For shipping, a turbine's rotor is pressed back on its thrust bearing by two M36 screws. Design the beam that holds the screws; 12 a year. Measure forward from the inlet cone's rim face, and across and up from the shaft's axis.

- The rim is a ring of radii 1,160 to 1,285, with one tapped M30 hole on each side, 1,195 across and 160 up.
- The screws press on a plate on the rotor. Its face is 130 mm forward, and bolt heads on it reach 149 mm.
- The screws stand 290 mm to each side at axis height and push with 50 kN each.

The beam bolts on last and comes off on site, where it must be easy to see. Keep it within 300 mm of the rim.

The beam spans 2,390 mm between its bolts and is pushed outward by the screws. The moment between them is 50 kN x 905 mm = 45 kN m.

A web 40 mm thick and 525 mm high spreads from side to side. Along its lower edge runs a rib, 100 mm deep in all and 125 mm high, centred near the axis. The rib gives the screws 100 mm of thread and most of the stiffness. At the screw holes, the weakest place, the stress is about 245 MPa on the rib's upper front edge, as the one-sided section bends askew; S355 yields near 265 MPa in a block 270 mm thick. The beam therefore bears the screws' force with 8% to spare, but not hard lengthwise jolts from the rotor on top.

Feet 170 mm long carry it past the rotor's plate, with 21 mm to the bolt heads. M30 bolts pass through web and feet into the rim.

It is milled from one block, so no weld lies between rib and web, which bend together, and painted yellow. The feet are only pressed, as the bolts run through them.

The beam weighs about 700 kg, and its plain outline would give a crane nothing to lift it by. The web's top edge therefore has two M16 holes for eye bolts, 600 mm to each side and tapped 35 mm deep. Each eye bolt carries 350 kg, and DIN 580 allows it 500 kg on a sling at up to 45 degrees. The beam hangs about 2 degrees off plumb, as its centre of mass lies 12 mm behind the holes. There the screws' moment is down to 50 kN x 595 mm = 30 kN m, so the weakest place is still at the screws.

CAD program (FreeCAD, mm):

```python
"""Lock bar. x runs forward, with the rim's face at x = 5620; y runs across and z up from the shaft's axis."""

import FreeCAD as App
import Part
from FreeCAD import Vector

CLEARANCE = {30: 33}  # ISO 273 medium
SIDES = (-1, 1)

CONE_X = 5620
LOCK_BAR_X, LOCK_BAR_T, LOCK_WEB_T, LOCK_BAR_Y, LOCK_FOOT_W = 5890, 100, 40, 1240, 165
LOCK_BACK_X, LOCK_FOOT_Z, LOCK_RIB_Z = LOCK_BAR_X - LOCK_BAR_T, (-75, 270), 50
LOCK_WEB = [(LOCK_BAR_Y, LOCK_FOOT_Z[0]), (LOCK_BAR_Y, LOCK_FOOT_Z[1]), (1180, 450),
            (-1180, 450), (-LOCK_BAR_Y, LOCK_FOOT_Z[1]), (-LOCK_BAR_Y, LOCK_FOOT_Z[0])]
LOCK_WEB_R = 130
LOCK_BAR_BOLTS = [Vector(CONE_X, side * 1195, 160) for side in SIDES]
LOCK_SCREWS = [Vector(LOCK_BACK_X, side * 290, 0) for side in SIDES]
EYE_BOLTS = [Vector(LOCK_BACK_X + LOCK_WEB_T / 2, side * 600, LOCK_WEB[2][1]) for side in SIDES]  # M16, to lift the bar by


def block(x, y, z):
    """A box between two values on each axis."""
    return Part.makeBox(abs(x[1] - x[0]), abs(y[1] - y[0]), abs(z[1] - z[0]), Vector(min(x), min(y), min(z)))


def drill(spots, d, depth, way=Vector(1, 0, 0)):
    return [Part.makeCylinder(d / 2, depth, spot, way) for spot in spots]


outline = Part.makePolygon([Vector(LOCK_BACK_X, y, z) for y, z in LOCK_WEB + LOCK_WEB[:1]])
web = Part.Face(outline).extrude(Vector(LOCK_WEB_T, 0, 0))
top_corners = [e for e in web.Edges
               if abs(e.Length - LOCK_WEB_T) < 0.01 and abs(e.CenterOfMass.z - 450) < 0.01]
web = web.makeFillet(LOCK_WEB_R, top_corners)

rib = block((LOCK_BACK_X, LOCK_BAR_X), (-LOCK_BAR_Y, LOCK_BAR_Y), (LOCK_FOOT_Z[0], LOCK_RIB_Z))
feet = [block((CONE_X, LOCK_BACK_X), (side * (LOCK_BAR_Y - LOCK_FOOT_W), side * LOCK_BAR_Y), LOCK_FOOT_Z)
        for side in SIDES]
bar = web.multiFuse([rib, *feet]).removeSplitter()

LOCK_BAR_HOLES = [*drill(LOCK_BAR_BOLTS, CLEARANCE[30], LOCK_BACK_X + LOCK_WEB_T - CONE_X),
                  *drill(LOCK_SCREWS, 36, LOCK_BAR_T),
                  *drill(EYE_BOLTS, 16, 35, Vector(0, 0, -1)),
                  *drill(EYE_BOLTS, 14, 41, Vector(0, 0, -1))]  # the tap drill runs three pitches past the thread
bar = bar.cut(LOCK_BAR_HOLES)

result = bar
Part.show(result)
```
